- Last link of a robot arm: tools bolt to its face. 500 a year.
- Heights from the tool face, into the arm.
- Tool face: ISO 9409-1-50-4-M6 (Ø63 spigot, Ø31.5 recess, four M6 on Ø50, a 6 mm dowel hole).
- Wrist joint: seam at 47.5; socket Ø62 × 7.5, eight radial M3 screws 3.25 from the seam, two 3 mm dowels on Ø56 at 0° and 135°. The joint's outside there is about Ø79.
- Inside: a Ø48 circuit board on 3 mm spacers, four M2.5 on Ø39, and about 200 mm of loose wire loop above it.
- Reached from outside: an M10 × 1 socket, thread 10 long, and an M10 × 1 push button, thread 12 long.
- 56 N m twist at worst; splashes, knocks.

Tool face and wrist seam have to run true to each other, so both are on one piece, turned from 6061 and anodised against wear from tool changes.

The outside is Ø78, nearly flush with the wrist. From the arm's side a Ø50 bore goes down to 14 mm above the tool face. That floor takes the M6 threads, 8 mm deep and drilled to 10, with 4 mm left under the board's room; over the ISO recess it is 7.8 mm thick.

The wall is 14 mm thick for the socket and button. Each sits on a spot face 37.5 mm from the axis, which leaves 12.5 mm of thread, so neither reaches in toward the board. They stand a quarter turn apart, at 23 and 26 mm height.

A Ø61.9 spigot, 7 mm long with a 6 mm wall, enters the wrist. At 56 N m each M3 sees 56 / 0.031 / 8 = 226 N.

CAD program (build123d, mm):

```python
"""Tool flange."""

from math import cos, hypot, radians, sin
from build123d import *

FLANGE_OFFSET = 104
LEAD_IN, THREAD_RELIEF = 0.5, 2
SPIGOT_PLAY = 0.1  # a link's spigot is this much under its socket, on the diameter; two dowels centre and clock it
DOWEL_FIT = 0.02
PITCH = {2: 0.4, 2.5: 0.45, 3: 0.5, 4: 0.7, 5: 0.8, 6: 1, 8: 1.25, 12: 1}  # M12 is a fine thread
BOARD = 1.6
LINING = 0.5
READ_HEAD = 1.5
READ_GAP = 0.5
BRAKE_SHIM = 0.5
PIN_LIFT = 0.7
CASE_FLANGE = 3
SEAM_GAP = 0.5


def stacked(s):
    """Works out the heights of a joint's pieces from its sizes."""
    s.band = s.front - s.output
    s.link_screw_at = s.band / 2
    s.front_bearing = s.hub_top - s.bearing_width
    s.rear_shim = s.rear_bearing + s.bearing_width
    s.socket_floor = s.output + s.spigot + SEAM_GAP
    s.pilot_end = s.roller_front + s.pilot
    s.tube_front = s.socket_floor - s.nut - 1
    s.tube_thread = s.socket_floor + THREAD_RELIEF
    s.roller_seat = s.roller_front + s.roller_screw + 0.5
    s.gear_front = s.gear_back - s.gear_width
    s.case_seat = s.roller_back + CASE_FLANGE
    s.case_pilot_d = s.roller_circle + 8
    s.ring_back = s.gear_back - s.gear_pilot
    s.gear_seat = s.ring_back + s.front_rim
    s.gear_room = s.gear_seat + s.gear_screw + 0.5
    s.seal_z = s.gear_back + 0.2
    s.stack_back = s.stack_front + s.stack
    s.star_z = s.deck + 0.5 + s.star + LINING
    s.plate_z = s.star_z + s.star + LINING
    s.spring_top = s.plate_z + s.plate + s.spring_fitted
    s.clip_z = s.spring_top + BRAKE_SHIM
    s.catch_z = s.star_z + s.star + PIN_LIFT
    s.coil_z = s.catch_z + s.star + 0.8
    s.stroke = s.star + 1
    s.foot_at = s.stator_d / 2 + 3.5
    s.board_z = s.deck + s.post
    s.ring_top = s.board_z - READ_HEAD - READ_GAP
    s.shaft_end = s.ring_top - s.ring - 0.5
    s.ring_screw_z = (s.clip_z + s.clip + s.shaft_end) / 2
    s.board_top = s.board_z + BOARD
    s.well = s.deck + s.standoff
    return s


@stacked
class Small:
    """J4 to J6."""
    name, d, port_d = "Small", 80, 77
    port, output, front, crown = 46, -56.5, -50, 57
    seam, slant = 30, 18
    blend, crotch = 13, 2.5
    cap_wall, cap_chamfer, bead = 2, 3, 4
    spigot_d, spigot_bore, spigot = 62, 50, 7
    link_screw, link_screws, link_screw_length, link_seat, scallop = 3, 8, 8, 33.5, 11
    link_dowel, link_dowel_length, link_dowel_angles = 3, 8, (0, 135)
    rim_d, web_d, web, pilot_d, pilot, mouth_d, ring_seat_d = 74, 66.5, -44, 20, 2.5, 73, 76
    hollow, hollow_chamfer, channel, channel_width = 35, 3, 28.5, 18
    bay_width, bay_height, bay_z, bay_from, bay_to = 66, 52, 7, 30, 42
    chamber_d, floor = 72, 15.5
    roller_bore, roller_circle, roller_d, roller_front, roller_back = 13, 46, 72, -43, -32
    roller_pcd, roller_screw, roller_screws, roller_screw_length = 66, 3, 8, 16
    out_pcd, out_screw, out_screws, out_screw_length, dowel, dowel_length = 34, 4, 6, 12, 3, 10
    cup_d, cup_boss_d, cup_bore, cup_boss, cup_pilot = 43, 27, 13, 3.5, 1.5
    cup_dowel, cup_dowel_length, cup_dowel_pcd = 2, 8, 23
    cup_pcd, cup_screw, cup_screws, cup_screw_length, clamp = 20, 4, 8, 10, 1.5
    gear_d, gear_back, gear_width, gear_pilot_d, gear_pilot, front_rim = 60, -8, 6.5, 48, 1.5, 4.5
    gear_pcd, gear_screw, gear_screws, gear_screw_length = 54, 3, 12, 16
    seal_d, inner_seal_d, seal_width = 22, 18, 3
    bearing, shaft_d, race_d, shoulder_d, bearing_d, bearing_width = "6803", 17, 19.9, 23, 26, 5
    hub_top, stack_front, rotor_seat, rear_bearing, deck = 1, 2.5, 5.5, 17, 23.5
    # The rated 0.3 N m ask 14 kPa of the air gap
    stator_d, stator_bore, stack, turns, yoke, groove_bore = 50, 36, 11, 3.5, 4, 30
    rotor_bore, collar_d, nose_d, shaft_bore = 21, 19.5, 16, 13
    tube_d, tube_seat, tube_bore, bush_d, mouth_bore = 12, 11, 8, 14, 7
    tube_pitch, nut_flats, nut = 0.75, 14, 3
    rear_d, rear_pcd, post_pcd, board_pcd, lead_at = 69, 60, 62, 60, 22
    star_d, star_root, star, spoke, pin_d, catch_d, pin_at = 32, 26.5, 1.5, 2, 3, 7, 18
    lining_d, plate, flats = 26, 0.8, 16.2
    # The star slips at 0.56 N m, 56 at the joint: over three times the weight on J4, and under the gear's 143
    spring_d, spring_strip, spring_free, spring_fitted, spring_force = 25.7, 0.35, 0.9, 0.45, 65
    clip_groove, clip = 16.2, 1  # DIN 471
    inner_ring_d, outer_ring_d, ring, ring_screw = 20, 26, 2, 2
    coil, coil_height = 9, 16
    board_d, post, standoff, clip_angle, bundle = 69, 15.5, 27, 180, 4
    size, motor, rated, peak = 17, "0.3 N m 2.2 A 100 W", 24, 54
    grams = dict(stator=92, rotor=47, ring=70, cup=28, cam=60, outer=165, inner=125, coil=9, pin=3)


TOOL_D, TOOL_TOP = 78, FLANGE_OFFSET + Small.output
ISO_SPIGOT_D, ISO_SPIGOT, ISO_RECESS_D, ISO_RECESS, ISO_PCD, ISO_SCREW, ISO_THREAD, ISO_DOWEL = 63, 6.5, 31.5, 6.2, 50, 6, 8, 6
TOOL_FLOOR = 14
TOOL_BOARD_PCD = 39
TOOL_SPACER = 3
TOOL_BOARD_ANGLES = (20, 110, 200, 290)
TOOL_FLAT, TOOL_SPOT, TOOL_THREAD = 37.5, 16, (10, 1)
TOOL_PORTS = {"socket": (270, 23), "button": (0, 26)}  # angle, height


def corners(points):
    """An outline of (r, z) points; a third number is the chamfer of that corner."""
    out = []
    for before, here, after in zip(points[-1:] + points[:-1], points, points[1:] + points[:1]):
        if len(here) == 2:
            out.append(here)
            continue
        for other in (before, after):
            share = here[2] / hypot(other[0] - here[0], other[1] - here[1])
            out.append((here[0] + (other[0] - here[0]) * share, here[1] + (other[1] - here[1]) * share))
    return out


def section(points, plane=Plane.XZ):
    """The half section of a turned piece."""
    with BuildSketch(plane) as sketch:
        with BuildLine():
            Polyline(*corners(points), close=True)
        make_face()
    return sketch.sketch


def polar(r, angle, *z):
    return (r * cos(radians(angle)), r * sin(radians(angle)), *z)


def circle_of(count):
    """The angles of a screw circle, half a pitch off the x axis."""
    return [(k + 0.5) * 360 / count for k in range(count)]


def rod(d, z0, z1, at=((0, 0),), plane=Plane.XY, mode=Mode.ADD):
    with BuildSketch(plane.offset(z0)) as sketch:
        with Locations(*at):
            Circle(d / 2)
    extrude(sketch.sketch, z1 - z0, mode=mode)


def bore(d, z0, z1, at=((0, 0),), plane=Plane.XY):
    rod(d, z0, z1, at, plane, Mode.SUBTRACT)


def on_circle(pcd, angles):
    return [polar(pcd / 2, a) for a in (circle_of(angles) if isinstance(angles, int) else angles)]


def radial(angle, z):
    """A plane through the z axis that looks outward at this angle."""
    return Plane((0, 0, z), x_dir=(0, 0, 1), z_dir=polar(1, angle, 0))


def link_planes(s, face):
    """One plane for each radial screw of a link; face lies in the seam and looks along the spigot."""
    return [Plane(face.location * radial(a, s.link_screw_at).location) for a in circle_of(s.link_screws)]


def tap_depth(size, engaged):
    return engaged + 1.6 * PITCH[size]


def drill_depth(size, tapped_depth):
    return tapped_depth + 2 * PITCH[size]


def tap_drill(size, pitch=None):
    return round(size - (pitch or PITCH[size]) - 0.001, 2 if size < 3 else 1)


def tapped(size, z, depth, at=((0, 0),), plane=Plane.XY):
    """Blind tapped holes from z; the sign of depth gives their way."""
    way = 1 if depth > 0 else -1
    bore(size, z, z + depth, at, plane)
    bore(tap_drill(size), z, z + way * drill_depth(size, abs(depth)), at, plane)


def pointed(d, depth, mouths):
    """Blind holes that end in the drill's point; each plane lies in a mouth and looks out of it."""
    hole = turned([(0, -depth - 0.3 * d), (d / 2, -depth), (d / 2, 1), (0, 1)])
    add([mouth.location * hole for mouth in mouths], mode=Mode.SUBTRACT)


def link_dowels(s):
    return on_circle((s.spigot_d + s.spigot_bore) / 2, s.link_dowel_angles)


def dowel_mouths(s, face, side=1):
    """In a spigot's end, or in the floor of its socket."""
    return [Plane(face.from_local_coords((*at, s.spigot + SEAM_GAP * (side < 0))), z_dir=face.z_dir * side) for at in link_dowels(s)]


def radial_bores(d, r0, r1, planes):
    with BuildSketch(*[plane.offset(r0) for plane in planes]) as sketch:
        Circle(d / 2)
    extrude(sketch.sketch, r1 - r0, mode=Mode.SUBTRACT)


def spigot_holes(s, face):
    radial_bores(s.link_screw, s.spigot_bore / 2 - 1, s.spigot_d / 2 + 1, link_planes(s, face))
    pointed(s.link_dowel - DOWEL_FIT, s.link_dowel_length / 2, dowel_mouths(s, face))


def spigot_points(s, z):
    """A link's spigot on the seam at z, from its root over its tip to its bore."""
    r = (s.spigot_d - SPIGOT_PLAY) / 2
    return [(r, z), (r, z + s.spigot, LEAD_IN), (s.spigot_bore / 2, z + s.spigot)]


def turned(points):
    with BuildPart() as part:
        revolve(section(points), Axis.Z)
    return part.part


def tool_flange_points():
    return [(0, ISO_RECESS), (ISO_RECESS_D / 2, ISO_RECESS), (ISO_RECESS_D / 2, 0, 1), (ISO_SPIGOT_D / 2, 0, 1), (ISO_SPIGOT_D / 2, ISO_SPIGOT),
            (TOOL_D / 2, ISO_SPIGOT, 1), (TOOL_D / 2, TOOL_TOP, LEAD_IN), *spigot_points(Small, TOOL_TOP), (Small.spigot_bore / 2, TOOL_FLOOR), (0, TOOL_FLOOR)]


ports = [radial(*port) for port in TOOL_PORTS.values()]
with BuildPart() as part:
    revolve(section(tool_flange_points()), Axis.Z)
    tapped(ISO_SCREW, 0, ISO_THREAD, on_circle(ISO_PCD, 4))
    bore(ISO_DOWEL, 0, ISO_RECESS, on_circle(ISO_PCD, [90]))
    bore(ISO_DOWEL - 0.2, 0, ISO_RECESS + 1, on_circle(ISO_PCD, [90]))
    tapped(2.5, TOOL_FLOOR, -tap_depth(2.5, 10 - TOOL_SPACER - BOARD), on_circle(TOOL_BOARD_PCD, TOOL_BOARD_ANGLES))
    radial_bores(TOOL_THREAD[0], Small.spigot_bore / 2 - 2, TOOL_D / 2, ports)
    radial_bores(TOOL_SPOT, TOOL_FLAT, TOOL_D / 2 + 1, ports)
    spigot_holes(Small, Plane.XY.offset(TOOL_TOP))

result = part.part
```
